A laser head of up to 0.73 kg is focused by sliding it up and down by hand. Design the fixed half of that slide.

Datum: the carriage plate's front face, its centre line, and the beam's middle height. The plate has M3 threads at 8.5 mm either side of the centre, at heights -22, -2 and 18.

The moving half is a dovetail 76 mm long. It is 34.4 mm wide from 2.55 to 4 mm off the plate, then narrows evenly to 30 mm at 6.6 mm. The head's flat back lies 8 mm off the plate. The dovetail's lower end travels between heights -94.5 and -39.5.

Its right flank has a 90° V track, with the root 15.9 mm from the centre and 4.2 mm off the plate. Two cone-pointed M3 hand screws, 25 mm long, press into it from the right. They must act over the whole travel and pull the head against the mount. The track's root ends 4.9 mm short of both ends of the dovetail, and its round ends stop the head at both limits while the screws are half a turn loose. Fine dust is normal. 5,000 a year.

A dovetail channel has the same section all along, so it is extruded in 6063-T6, sawn to 73 mm, drilled and anodised grey.

The section is 50 mm wide and 6.5 mm high, which leaves 1.5 mm to the head's back. Its floor is 2.5 mm thick. The far flank has only 0.04 mm of play and locates the slide. The flank on the screws' side has 0.3 mm, so the play lies where the screws take it up. These are drawn sizes: an extruded width like this may stray by 0.3 mm either way, and two such errors, 0.6 mm together, can use up the whole 0.34 mm and jam the slide. The play on the screws' side must therefore grow from 0.3 to 0.7 mm, which leaves at least 0.14 mm. The far flank still locates the slide, and the screws still take up the play.

The hand screws sit 4 mm off the plate, 0.2 mm nearer than the track's root. Their cones therefore press on the track's rear flank and draw the slide onto the floor.

Their heights follow from the travel. At the bottom the slide's top is at -18.5; at the top its lower end is at -39.5. Screws at -23 and -35 stay 4.5 mm inside the slide at both limits, and there meet the ends of its track. They have no height to spare: set further apart, they would shorten the travel. Only 28.5 mm of slide is engaged at the bottom.

Six countersunk M3 holes keep the screw heads flush with the floor.

CAD program (build123d, mm):

```python
"""Head mount. Along z from its lower end, which lies 47 below the beam's middle; its back lies on y = 0, and -x is the right, seen from the front."""

from build123d import *

MOUNT_W, MOUNT_H, MOUNT_T, MOUNT_BASE, MOUNT_LOW = 50, 73, 6.5, 2.5, -47
MOUNT_SCREWS = [(a * 8.5, y) for a in (1, -1) for y in (-22, -2, 18)]
DOVETAIL, DOVETAIL_NECK, DOVETAIL_LAND, DOVETAIL_PLAY = 17.2, 15, 4, (0.04, 0.3)
THUMB_AT = 4
THUMB_HEIGHTS = (-35, -23)
DOWN = (Align.CENTER, Align.CENTER, Align.MAX)
CLEAR = {2: 2.4, 2.5: 2.9, 3: 3.4, 5: 5.5}
SUNK = {2: (4.5, 1.24), 3: (6.72, 1.86)}  # ISO 10642 heads
X, Y, Z = Vector(1, 0, 0), Vector(0, 1, 0), Vector(0, 0, 1)


def at(point, z=Z, x=None):
    """The place at point whose z axis looks along z."""
    return Plane(point, x_dir=x, z_dir=z).location


def outline(points):
    """The face inside x, y, corner radius points."""
    with BuildSketch() as face:
        with BuildLine():
            FilletPolyline([p[:2] for p in points], radius=[p[2] for p in points], close=True)
        make_face()
    return face.sketch


def bore(d, depth):
    Cylinder(d / 2, depth, align=DOWN, mode=Mode.SUBTRACT)


def countersunk(m, depth):
    bore(CLEAR[m], depth)
    Cone(m / 2, SUNK[m][0] / 2, SUNK[m][1], align=DOWN, mode=Mode.SUBTRACT)


def mount_section():
    """The thumb screws wedge the slide between the far flank and the base, so the play lies on their side; the lands stay free."""
    slope, root = (DOVETAIL - DOVETAIL_NECK) / (MOUNT_T + 0.1 - DOVETAIL_LAND), DOVETAIL_LAND - 0.5
    flank = lambda y, play: DOVETAIL + play - (y - DOVETAIL_LAND) * slope
    far, near = [[(MOUNT_W / 2, 0, 0.5), (MOUNT_W / 2, MOUNT_T, 0.5), (flank(MOUNT_T, play), MOUNT_T, 0.3), (flank(root, play), root, 0), (flank(root, play), MOUNT_BASE, 0)] for play in DOVETAIL_PLAY]
    return [*far, *[(-x, y, r) for x, y, r in reversed(near)]]


with BuildPart() as mount:
    extrude(outline(mount_section()), MOUNT_H, dir=Z)
    with Locations([at((x, MOUNT_BASE, y - MOUNT_LOW), Y) for x, y in MOUNT_SCREWS]):
        countersunk(3, MOUNT_BASE)
    with Locations([at((-MOUNT_W / 2, THUMB_AT, z - MOUNT_LOW), -X) for z in THUMB_HEIGHTS]):
        bore(3, MOUNT_W / 2)

result = mount.part
```
